Cassettes (41 x 28.5 x 6, 1.8 g) tip off a feeder, run down this part at 35 degrees and are stopped for laser marking.

Datum: the brink; x downhill, y across, z square to the running surface.

- Entry: from a channel 30.3 wide. Sideways error at the mark: 0.5 at most.
- Side support: plate face at y 32; M4 screws at x 16, 160 and 4 mm dowels at x 30, 146, all z -3.
- Stop: bush of diameter 8.92 from below at x 103, 9.5 long from z -10; M3 screws 10.5 either side. Solenoid bracket below: M3 at x 92, 114, y 22.
- M5 x 0.5 sensors from below at x 80, 165.
- Guard on top at z 7.5: M3 at x 124, 172, y ±21. Front baffle at y -28: M3 at x 40, 100, z -3.
- A cover limits the length to x 184.
- 150 a year, years of rubbing.

Everything that touches the cassette's position meets here, so the slide is one milled piece of 6061 and not a bent channel with brackets: stop, sensors and dowels are then all cut relative to the running surface.

The channel is 29.3 mm wide, so a cassette lies within 0.4 mm of the middle. The mouth is 32.3 mm wide as far as x 35 and narrows from there to 29.3 mm at x 47, to catch a cassette that leaves the wider feeder up to 0.9 mm off centre. The cassette comes level and tips only when half its length is past the brink, so its front edge rises over the walls 7.5 / tan 35° = 10.7 mm out and comes down beyond x 20; the rest of the 35 mm is for the way it makes while it tips. A mouth that narrowed over its first 12 mm would still be 29.9 mm wide where the front rises over the walls. A cassette could then lie 0.7 mm off centre, come down with 0.3 mm of its side on top of a wall, and hang there. A cassette at the stop begins at x 59, in the straight part.

Walls of 7.5 mm carry the guard 1.5 mm above a cassette. The floor is 10 mm thick, which gives the bush a long seat in its 9 mm bore, and gives sensors and side screws full threads. The bush ends 0.5 mm under the running surface, so nothing catches on it. The slide runs to x 181, as far as the cover sensibly allows.

Hard anodising, 30 µm, takes the rubbing; dowel holes and threads are masked, as growth of 15 µm a face would take 60 µm off a thread's pitch diameter.

The model, in FreeCAD:

```python
"""Slide."""

import FreeCAD as App
import Part
from FreeCAD import Vector

Y = Vector(0, 1, 0)
Z = Vector(0, 0, 1)
SHEET = 1.21
SHEET_HEAVY = 1.52
PLATE = 7.94
PITCH = {1.6: 0.35, 2: 0.4, 3: 0.5, 4: 0.7, 5: 0.8}
WASHER = (3.2, 7, 0.5)  # ISO 7089 M3
WASHER_T = WASHER[2]
DOWEL_PRESS = 0.02
EYE_D = 5
PATH_Y = 88  # middle plane of the cassettes' path
STATION_Y = 120
FEED_BACK = STATION_Y - PATH_Y
CHANNEL_W = 29.3
SLIDE_X, SLIDE_Y, SLIDE_Z, FLARE = (1, 181), (-28, FEED_BACK), (-10, 7.5), (12, 1.5)
MOUTH_END = 35  # the flare narrows from here: a cassette tips in over the walls, and its front lands before this
STOP_X = 100
ROD_D = 6
ROD_X = STOP_X + ROD_D / 2
BUSH_D = 9
BUSH_FLANGE_T = 3
BUSH_HOLES = 21
SLIDE_EYES = (80, 165)


class Row:
    """Like fasteners. Each point is the middle of the face that bears on the work, and way leads from it out through the head."""

    def __init__(self, d, length, way, points):
        self.d = d
        self.length = length
        self.way = way
        self.points = points


def both(size, about=0.0):
    return about - size / 2, about + size / 2


SLIDE_SCREWS = Row(4, 16, Y, [(x, FEED_BACK + PLATE, -3) for x in (16, 160)])
SLIDE_DOWELS = Row(4, 12, Y, [(x, FEED_BACK + 6, -3) for x in (30, 146)])
GUARD_SCREWS = Row(3, 6, Z, [(x, y, SLIDE_Z[1] + SHEET) for x in (124, 172) for y in (-21, 21)])
BAFFLE_SCREWS = Row(3, 6, -Y, [(x, SLIDE_Y[0] - SHEET, -3) for x in (40, 100)])
BRACKET_SCREWS = Row(3, 8, -Z, [(ROD_X + s * 11, 22, SLIDE_Z[0] - SHEET_HEAVY - WASHER_T) for s in (-1, 1)])
BUSH_SCREWS = Row(3, 8, -Z, [(x, 0, SLIDE_Z[0] - BUSH_FLANGE_T) for x in both(BUSH_HOLES, ROD_X)])


def disc(d, z, at=(0, 0)):
    return Part.makeCylinder(d / 2, abs(z[1] - z[0]), Vector(at[0], at[1], min(z)))


def drill(shape, row, d, start, end):
    """A hole on each axis of a row, between two depths under its heads."""
    for p in row.points:
        shape = shape.cut(Part.makeCylinder(d / 2, end - start, Vector(*p) - row.way * start, -row.way))
    return shape


def tapped(shape, *rows, run_out=2):
    """Blind threads: the tap goes run_out pitches past the screw, the drill as many further."""
    for row in rows:
        pitch = PITCH[row.d]
        shape = drill(shape, row, row.d, -1, row.length + run_out * pitch)
        shape = drill(shape, row, row.d - pitch, 0, row.length + 2 * run_out * pitch)
    return shape


def dowelled(shape, *rows):
    for row in rows:
        shape = drill(shape, row, row.d - DOWEL_PRESS, -2, row.length + 2)
    return shape


half, (flare_l, flare_w) = CHANNEL_W / 2, FLARE
slide = Part.makeBox(
    SLIDE_X[1] - SLIDE_X[0],
    SLIDE_Y[1] - SLIDE_Y[0],
    SLIDE_Z[1] - SLIDE_Z[0],
    Vector(SLIDE_X[0], SLIDE_Y[0], SLIDE_Z[0]),
)
side = [(SLIDE_X[0], half + flare_w), (MOUTH_END, half + flare_w), (MOUTH_END + flare_l, half), (SLIDE_X[1], half)]
outline = [Vector(x, -y, 0) for x, y in side] + [Vector(x, y, 0) for x, y in side[::-1]]
channel = Part.Face(Part.makePolygon(outline + outline[:1])).extrude(Z * SLIDE_Z[1])
slide = slide.cut(channel)
slide = slide.cut(disc(BUSH_D, SLIDE_Z, (ROD_X, 0)))
for x in SLIDE_EYES:
    slide = slide.cut(disc(EYE_D, SLIDE_Z, (x, 0)))  # M5 x 0.5
slide = tapped(slide, SLIDE_SCREWS, GUARD_SCREWS, BAFFLE_SCREWS, BRACKET_SCREWS, BUSH_SCREWS)
slide = dowelled(slide, SLIDE_DOWELS)

result = slide.removeSplitter()
Part.show(result)
```
